- Joins the motor of a gear motor to its gearbox and closes the gearbox's rear. Datum: the ring gear's rear face.
- Ring gear: 36 mm outside, with a recess 26 in diameter, 2.1 deep. A loose washer, 0.46 thick, lies on the recess's floor and must stay free and flat.
- Four M2 case screws on a 30 mm circle come through the ring and reach 4 mm past the datum. They must find their thread here.
- Motor can: a flat end, 36 mm in diameter, that lies against this part. Its round boss, 10.95 in diameter and 5.5 high with a 1 mm root radius, points into the gearbox and has to be centred.
- Two M2.5 × 10 countersunk screws (head 5.6) hold the can, on a 19 mm circle, in nuts that end 2.7 behind its front face.
- The 10 mm motor pinion passes through.
- Load: 0.053 N m and the motor's weight. Mass 20 g at most.
- 50,000 a year.

Everything here turns on one axis, so the part is turned from bar, then drilled and tapped. Aluminium 6061-T6 brings it to about 14 g; steel would be near 40.

The spigot is 25.95 mm and centres in the ring's recess. At 1.5 long it leaves 0.6 for the washer, so that has 0.14 of play. The 11 mm bore takes the motor's boss with 0.05 mm of play and passes the pinion. Its rear edge has a 1.3 mm chamfer, which clears the boss's 1 mm root radius so that the can lies flat.

The plate is 5 thick outside the spigot. The case screws hold over 4 mm, twice their diameter, and stay 1 mm short of the can.

The motor screws go in from the gearbox side, before it is closed. Their countersinks are 5.9 mm wide at the spigot's face, so the 5.6 heads lie 0.15 below it and can't touch the washer. Through 6.5 mm of metal, the 10 mm screws still pass right through the nuts.

The model, in CadQuery:

```python
"""Adapter plate."""

import cadquery as cq

BODY_D = 36
ADAPTER_L = 5
EDGE = 0.3  # chamfer on turned edges
CASE_PCD = 30
CASE_SCREWS = 4
CASE_SCREW_D = 2
MOTOR_PCD = 19
MOTOR_HOLE = 2.9
MOTOR_SINK = 5.9
SPIGOT_D = 25.95
SPIGOT_L = 1.5
ADAPTER_BORE = 11
ADAPTER_LEAD = 1.3

plate = (
    cq.Workplane("XY")
    .circle(BODY_D / 2)
    .extrude(ADAPTER_L)
    .faces("<Z")
    .workplane()
    .circle(SPIGOT_D / 2)
    .extrude(SPIGOT_L)
    .faces(">Z or <Z")
    .edges()
    .chamfer(EDGE)
)
plate = plate.faces(">Z").workplane().hole(ADAPTER_BORE)
plate = plate.faces(">Z").edges(cq.selectors.RadiusNthSelector(0)).chamfer(ADAPTER_LEAD)
plate = (
    plate.faces(">Z")
    .workplane()
    .polarArray(CASE_PCD / 2, 0, 360, CASE_SCREWS)
    .hole(CASE_SCREW_D)
)
plate = (
    plate.faces("<Z")
    .workplane()
    .polarArray(MOTOR_PCD / 2, 90, 360, 2)
    .cskHole(MOTOR_HOLE, MOTOR_SINK, 90)
)

result = plate
```
